An incubator's insulated outer door needs a body that carries its hinges, latch and controls. Positions are (x; height) from the door's centre, seen from the front, in mm.

- Cover 680 × 850. A flat inner panel lies 58 behind the front face and ends 405 below centre. Its M3 screws: (0, ±270; −400, 418), (−333; ±379), (333; −354).
- Hinge leaves, 38 high, enter from behind at (338; ±385) and need flat side and end walls.
- Strikers, 25 × 6.4, enter from behind at (−318; ±396).
- Handle: 14 mm journal at (−313; 0), 6 mm lock bolt 13.5 below. Its cam reaches 23 to the left of the axis, the head of its upper latch rod 21.5 to the left and 28 above; both go in from behind.
- Control pod: 4.2 mm screws at (−318; 405), (−85; 405), (−318; 170); cable grommet, 16 mm, at (−238; 235).
- The 20 kg door loads each hinge with 90 N sideways.
- Ethanol wipes; 1,500 a year.

At 1,500 a year a press tool this large would not pay, so the shell is laser-cut from 1 mm steel DC01, folded on a brake and powder-coated against ethanol.

One sheet forms the skin, four walls 58 mm deep and the returns that carry the inner panel. Folded all round, the thin skin becomes a stiff tray, and the hinge leaves can be welded to flat side and end walls.

The returns are 12 mm wide at the sides and top, enough for press-in nuts 7 mm from the edge. At the bottom the panel stops 20 mm short, so the return there is 30 mm and laps it by 10 mm.

The left return covers everything beyond x = −328, but the cam reaches −336 and the upper rod's head −334.5. A notch 52 mm high, from 20 below the handle's axis to 32 above, lets both in. Strikers get openings 30 × 12 mm, and hinge leaves 39 mm high ones.

The skin has a 14.4 mm hole for the handle's journal and a 7 mm one for the lock's bolt.

The model, in CadQuery:

```python
"""Door shell.

The origin is the centre of the front face. z points to the back and y up, so x runs to the left as seen from the front, opposite to the brief's.
PANEL_SCREWS gives the brief's x and the height above the floor; POD_BOSSES and GROMMET are measured from the door's top left corner, seen from the front.
"""

import cadquery as cq

WIDTH, HEIGHT, FOOT_H = 680, 850, 24
THIN = 1  # sheet gauge
MID = FOOT_H + HEIGHT / 2
CLEAR = 4.8  # for the pod's 4.2 mm screws
CLINCH = 4.2  # shank of the M3 self-clinching nuts
DOOR_IN = -27
DOOR_OUT = -86
RETURN = 12
SILL = 30
HINGE_X = 342
HINGE_PITCH = 770
HINGE_H = 38
POD_BOSSES = [(22, -20), (255, -20), (22, -255)]
HANDLE_X = -313
LOCK_DROP = 13.5
STRIKER_X = -318
ROLLER_OUT = 396
PANEL_SCREWS = [(x, z) for x in (-270, 0, 270) for z in (49, 867)] + [(-333, 70), (-333, 828), (333, 95)]
GROMMET = (102, -190)

depth = DOOR_IN - DOOR_OUT - THIN


def blocks(points, w, h, z0, z1):
    return cq.Workplane("XY", origin=(0, 0, z0)).pushPoints(points).rect(w, h).extrude(z1 - z0)


def discs(points, d, z0, z1):
    return cq.Workplane("XY", origin=(0, 0, z0)).pushPoints(points).circle(d / 2).extrude(z1 - z0)


def folded(span, across, lips):
    """Sheet on z = 0 with a flange at its low and high x edges and lips that turn inward, bent with an inside radius of one thickness."""
    low, high = lips[0] - span / 2, span / 2 - lips[1]
    inside = (
        blocks([(0, 0)], span - 2 * THIN, across, THIN, depth - THIN)
        .edges("|Y")
        .fillet(THIN)
    )
    return (
        blocks([(0, 0)], span, across, 0, depth)
        .edges("|Y")
        .fillet(2 * THIN)
        .cut(inside)
        .cut(blocks([((low + high) / 2, 0)], high - low, across, depth - 2 * THIN, depth))
    )


relief = 3 * THIN  # corner reliefs
part = folded(WIDTH, HEIGHT - 2 * relief, (RETURN, RETURN)).union(
    folded(HEIGHT, WIDTH - 2 * relief, (SILL, RETURN)).rotate((0, 0, 0), (0, 0, 1), 90)
)

# the walls close the corners
part = part.union(
    blocks([(s * (WIDTH - THIN) / 2, 0) for s in (-1, 1)], THIN, HEIGHT, 3 * THIN, depth - 3 * THIN)
).union(
    blocks([(0, s * (HEIGHT - THIN) / 2) for s in (-1, 1)], WIDTH - 3 * THIN, THIN, 3 * THIN, depth - 3 * THIN)
)

# reliefs, so that the punch passes the returns
corners = [(sx, sy) for sx in (-1, 1) for sy in (-1, 1)]
part = part.cut(
    blocks(
        [(sx * (WIDTH - RETURN - 3 * THIN) / 2, sy * HEIGHT / 2) for sx, sy in corners],
        RETURN - THIN, 4 * THIN, 0, 2 * THIN,
    )
)

# mitres between the returns
for sx, sy in corners:
    part = part.cut(
        blocks([(0, 0)], 15, 1, depth - THIN, depth)
        .rotate((0, 0, 0), (0, 0, 1), 45 * sx * sy)
        .translate((sx * (WIDTH / 2 - 8), sy * (HEIGHT / 2 - 8), 0))
    )

# the lower hinge leaf goes in through this gap
part = part.cut(
    blocks(
        [(s * (WIDTH / 2 - RETURN - 2), RETURN + SILL / 2 - HEIGHT / 2) for s in (-1, 1)],
        4, SILL, depth - THIN, depth,
    )
)

# ways through the door's inner side for the strikers and the hinge leaves
inner = DOOR_IN - DOOR_OUT
part = part.cut(
    blocks([(-STRIKER_X, s * ROLLER_OUT) for s in (-1, 1)], 30, 12, inner - 4, inner + 4)
).cut(
    blocks([(-HINGE_X, s * HINGE_PITCH / 2) for s in (-1, 1)], 30, HINGE_H + 1, inner - 4, inner + 4)
)

# way in for cam and rod
part = part.cut(blocks([(-HANDLE_X, 6)], 47, 52, depth - THIN, depth))

# nut seats, and holes for the pod's screws and grommet
part = (
    part.cut(discs([(-x, z - MID) for x, z in PANEL_SCREWS], CLINCH, depth - 6, depth + 4))
    .cut(discs([(WIDTH / 2 - x, HEIGHT / 2 + y) for x, y in POD_BOSSES], CLEAR, -4, 6))
    .cut(discs([(WIDTH / 2 - GROMMET[0], HEIGHT / 2 + GROMMET[1])], 16, -5, 5))
)

# for the journal and the lock's bolt
part = part.cut(discs([(-HANDLE_X, 0)], 14.4, -1, 2)).cut(discs([(-HANDLE_X, -LOCK_DROP)], 7, -1, 2))

result = part
```
